- Closes an unused cable window in the back of a hollow steel column, which is part of a gantry robot.
- Datum: the window's centre, 340 mm above the floor. The window is 110 mm wide and 170 mm high.
- The column's back is flat for 88 mm to each side of the datum.
- The column has four M6 threads, 69 mm to each side and 98 mm above and below the datum.
- It carries no load, but trolleys and boots may knock it. The air holds coolant mist and chips.
- A fitter must be able to take it off with a hand key.
- 100 a year.

This is a flat lid, so I laser-cut it from 4 mm S235 and powder-coat it. No bend or rib is needed.

The outline is 160 x 220 mm. That laps the window by 25 mm on every side, and stays on the flat part of the column, which is 176 mm wide. The four 6.6 mm holes follow the column's threads. They lie 11 mm from the long edges and 12 mm from the short ones, so a button head of 10.5 mm rests wholly on the plate. The corners have an 8 mm radius, so that nobody catches a sleeve or a shin on them.

The model, in CadQuery:

```python
"""Blank panel."""

import cadquery as cq

CLEARANCE = {3: 3.4, 4: 4.5, 5: 5.5, 6: 6.6, 8: 9, 10: 11}

PANEL = (160, 220)
PANEL_T = 4
PANEL_SCREWS = (138, 196)

result = (
    cq.Workplane("XZ")
    .rect(*PANEL)
    .extrude(-PANEL_T)
    .edges("|Y")
    .fillet(8)
    .faces("<Y")
    .workplane(origin=(0, 0, 0))
    .rarray(*PANEL_SCREWS, 2, 2)
    .hole(CLEARANCE[6])
)
```
